Three identical shelves, 750 a year, hold the electrical units inside a medical stand's tower. One design must take any of the units.

Datum: the tower's middle, front toward -y, z from the shelf's top. The column's front face is at y = -5 and 150 wide, with M6 threads at x = ±45, z = 48. At each end an upright strip has its inner face at x = ±218.9 and M3 clearance holes at y = -60 and -34, z = -15; the strips hang on the shelves and carry the light front panels.

Units are fixed from below by M4 screws at y = -105 and -55: x = -170 and -20 for the power supply, x = -170 and 150 for the others. A circuit board needs M3 threads at x = 42 and 182, y = -130 and -50. The heaviest unit is 9 kg. Cables must pass between levels. Stay behind y = -170.

Everything to be joined lies on three upright faces and one level one, so I fold the shelf from a single 3 mm steel sheet. The blank is laser cut, and the folded shelf is zinc plated. The back turns up 58 mm against the column, and a tab turns down 26 mm at each end for the strips.

A 9 kg unit has its middle about 75 mm ahead of the column, which makes 9 x 9.81 x 0.075 = 6.6 N m. If only the 150 mm over the column carries it, the fold sees about 29 MPa. No bracket is needed.

Six 4.5 mm holes cover both unit patterns, since the two at x = -170 are shared. The board's M3 threads and the strips' are tapped straight into the sheet. A 24 mm hole at the rear right takes a grommet for the cables. Every shelf gets all the holes, so there is only one part to stock.

CAD program (CadQuery, mm):

```python
"""Shelf. Its top is z = 0. The back is folded up against the column, and a tab down at each end."""

import cadquery as cq

COLUMN_Y = 70  # the column's middle stands this far behind the tower's
COLUMN_W = 150
SHEET_T = 3
SHELF_FRONT = -148
STRIP_T = 5
VENT_X = 223.9
BRAKE_BOARD = (150, 90)


def corners_of(xs, ys):
    return [(x, y) for x in xs for y in ys]


CLEARANCE = {2.9: 3.4, 3: 3.4, 4: 4.5, 5: 5.5, 5.5: 6.6, 6: 6.6, 8: 9, 10: 11, 12: 13.5}

BRAKE_BOARD_AT = (112, -90, 0)  # on a shelf
COLUMN_FRONT = COLUMN_Y - COLUMN_W / 2
SHELF_SCREWS = [(x, 48) for x in (-45, 45)]
VENT_SCREWS = [(y, -15) for y in (-60, -34)]
SUPPLY_SCREWS = corners_of((-170, -20), (-105, -55))
UNIT_SCREWS = corners_of((-170, 150), (-105, -55))
SHELF_WAY = (20, 24, SHEET_T)
SHELF_HALF, SHELF_TAB_Y, SHELF_DROP, SHELF_BACK_H, SHELF_CABLE_WAY = VENT_X - STRIP_T, (-72, -22), 26, 58, (184, -28)

t, x = SHEET_T, SHELF_HALF

shelf = (
    cq.Workplane("YZ")
    .moveTo(SHELF_FRONT, -t)
    .lineTo(COLUMN_FRONT - 2 * t, -t)
    .tangentArcPoint((2 * t, 2 * t))
    .lineTo(COLUMN_FRONT, SHELF_BACK_H)
    .lineTo(COLUMN_FRONT - t, SHELF_BACK_H)
    .lineTo(COLUMN_FRONT - t, t)
    .tangentArcPoint((-t, -t))
    .lineTo(SHELF_FRONT, 0)
    .close()
    .extrude(x - 8, both=True)
)

tab = (
    cq.Workplane("XZ", origin=(0, SHELF_TAB_Y[1], 0))
    .moveTo(x - 8, 0)
    .lineTo(x - 2 * t, 0)
    .tangentArcPoint((2 * t, -2 * t))
    .lineTo(x, -SHELF_DROP)
    .lineTo(x - t, -SHELF_DROP)
    .lineTo(x - t, -2 * t)
    .tangentArcPoint((-t, t))
    .lineTo(x - 8, -t)
    .close()
    .extrude(SHELF_TAB_Y[1] - SHELF_TAB_Y[0])
)
shelf = shelf.union(tab).union(tab.mirror("YZ"))

# clearance holes in the back and in the shelf
shelf = (
    shelf.copyWorkplane(cq.Workplane("XZ", origin=(0, COLUMN_FRONT - t, 0)))
    .pushPoints(SHELF_SCREWS)
    .hole(CLEARANCE[6], t)
    .copyWorkplane(cq.Workplane("XY"))
    .pushPoints(SUPPLY_SCREWS + UNIT_SCREWS[2:])
    .hole(CLEARANCE[4], t)
)

# tapped holes: the vents' through both tabs, and the brake board's
shelf = (
    shelf.copyWorkplane(cq.Workplane("YZ", origin=(x, 0, 0)))
    .pushPoints(VENT_SCREWS)
    .hole(3)
    .copyWorkplane(cq.Workplane("XY", origin=BRAKE_BOARD_AT))
    .rarray(BRAKE_BOARD[0] - 10, BRAKE_BOARD[1] - 10, 2, 2)
    .hole(3, t)
)

# cable way
shelf = (
    shelf.copyWorkplane(cq.Workplane("XY"))
    .pushPoints([SHELF_CABLE_WAY])
    .hole(SHELF_WAY[1], t)
)

result = shelf
```
